On a track trolley, a guide roller must press on the rail's side with up to 122 N from below a wheel that stays put while the roller moves sideways under it, and this part carries that roller from a slide plate above. From the plate's underside, midway between its two M6 screws 110 mm apart along the track: the wheel is 80 mm across with its lowest point 51 mm down, the roller's 8 mm headed pin seats 59 mm down and 2.5 mm outward, held by an M4 screw from above, and the roller's middle is 67 mm down. Two rubber feet, 20 mm across on M6 × 18 studs, go 54 mm either side of the middle and 1 mm inward to carry the trolley's end when it is set down; everything below the wheel must fit a wheel flange's room, 40 mm wide, in rain and grit, for 40 trolleys a year.

There are only 8 mm between the wheel's lowest point and the roller's seat, so the part under the wheel is a flat bar 6.5 mm thick, which passes 1.5 mm below the tyre. Two arms, 92 mm apart, carry it past the 80 mm wheel with 6 mm to spare each side.

The depth of 22 mm fits the flange's room. With 61 N on each arm, 67 mm down, an 18 × 22 mm arm bends by about 0.006 mm, too little to disturb a gauge reading. Corners of 30 mm radius stiffen the bar's ends and still clear the round tyre.

It is milled from one piece of 6061 plate, since a bolted bar would need height that isn't there. The pin's pilot fits an 8 mm seat, and its screw is countersunk so that nothing stands up toward the tyre. The feet screw straight into the arms, whose ends reach 2 mm below the bar, so a set-down blow goes up the arms and not through bar or roller.

The model, in OpenSCAD:

```openscad
// Roller yoke. Straddles the wheel; the sprung roller hangs under its bar, and the feet under its arms. The origin lies in the bar's underside, 59 below the slide plate's; -x points outward.

$fn = 96;
eps = 0.01;

GAUGE = 1435;  // standard gauge, measured this far under the rail top
GAUGE_DEPTH = 16;
RAIL_H = 176;
PITCH = 1;  // M6
CLEAR = 4.5;  // M4
SINK = 2.24;  // head of an ISO 10642 screw, in diameters
BEAM_H = 80;
BEAM_Z = RAIL_H + 108;
BEAM_BOTTOM = BEAM_Z - BEAM_H / 2;
POCKET_R = 9;
ROLLER_D = 26;
ROLLER_H = 12;
ROLLER_BEARING = [8, 16, 5];  // 688-2RS
ROLLER_X = (GAUGE - ROLLER_D) / 2;
ROLLER_Z = RAIL_H - GAUGE_DEPTH;
ROLLER_SPACER_H = ROLLER_H - 2 * ROLLER_BEARING[2];
SPRUNG_PILOT = 2.5;
WIPER_GAP = 7;
SLIDE_T = 10;
SLIDE_Z = BEAM_BOTTOM - WIPER_GAP;
YOKE_X = -702;
YOKE_T = 22;
YOKE_GAP = 92;
YOKE_W = 128;
YOKE_BAR = 6.5;
YOKE_R = 30;
YOKE_HEEL = 2;
YOKE_Z = ROLLER_Z + ROLLER_H / 2 + ROLLER_SPACER_H;  // the whole yoke lies above the gauge point, clear of a side-worn rail's ledge
RUBBER_FOOT_D = 20;
RUBBER_FOOT_STUD = [6, 18];
RUBBER_FOOT_X = YOKE_X + (YOKE_T - RUBBER_FOOT_D) / 2;
RUBBER_FOOT_Y = (YOKE_W - RUBBER_FOOT_D) / 2;
SIDES = [-1, 1];

function point_depth(d) = d / 2 / tan(59);

// A hole down from the origin; mouth is the diameter of its countersink.
module plain_hole(d, depth, mouth) {
    rotate_extrude()
        polygon([
            [0, eps], [mouth / 2, eps], [mouth / 2, 0],
            [d / 2, (d - mouth) / 2], [d / 2, -depth], [0, -depth]
        ]);
}

// Clearance hole for a countersunk screw.
module sunk_hole(m, depth) {
    plain_hole(CLEAR, depth, SINK * m);
}

// Blind thread, drilled three pitches deeper.
module tapped_hole(m, depth) {
    core = m - PITCH;
    drilled = depth + 3 * PITCH;
    rotate_extrude()
        polygon([
            [0, eps], [m / 2, eps], [m / 2, -depth], [core / 2, -depth],
            [core / 2, -drilled], [0, -drilled - point_depth(core)]
        ]);
}

// A rounded rectangle, centred on x and standing on the x axis.
module rounded_rectangle(w, h, r) {
    translate([-w / 2 + r, r])
        offset(r = r)
            square([w - 2 * r, h - 2 * r]);
}

top = SLIDE_Z - SLIDE_T - YOKE_Z;

module profile() {
    difference() {
        translate([-YOKE_W / 2, -YOKE_HEEL])
            square([YOKE_W, top + YOKE_HEEL]);
        translate([0, -top])
            rounded_rectangle(YOKE_GAP, top, POCKET_R);
        translate([0, YOKE_BAR])
            rounded_rectangle(YOKE_GAP, 2 * top, YOKE_R);
    }
}

difference() {
    rotate([90, 0, 90])
        linear_extrude(YOKE_T, center = true)
            profile();
    for (s = SIDES) {
        translate([0, s * (YOKE_W + YOKE_GAP) / 4, top])
            tapped_hole(6, 17);
        translate([RUBBER_FOOT_X - YOKE_X, s * RUBBER_FOOT_Y, -YOKE_HEEL])
            rotate([180, 0, 0])
                tapped_hole(RUBBER_FOOT_STUD[0], RUBBER_FOOT_STUD[1] + 2);
    }
    translate([-ROLLER_X - YOKE_X, 0, YOKE_BAR])
        sunk_hole(4, YOKE_BAR);
    translate([-ROLLER_X - YOKE_X, 0, 0])
        rotate([180, 0, 0])
            plain_hole(ROLLER_BEARING[0], SPRUNG_PILOT + 0.5, ROLLER_BEARING[0] + 0.6);
}
```
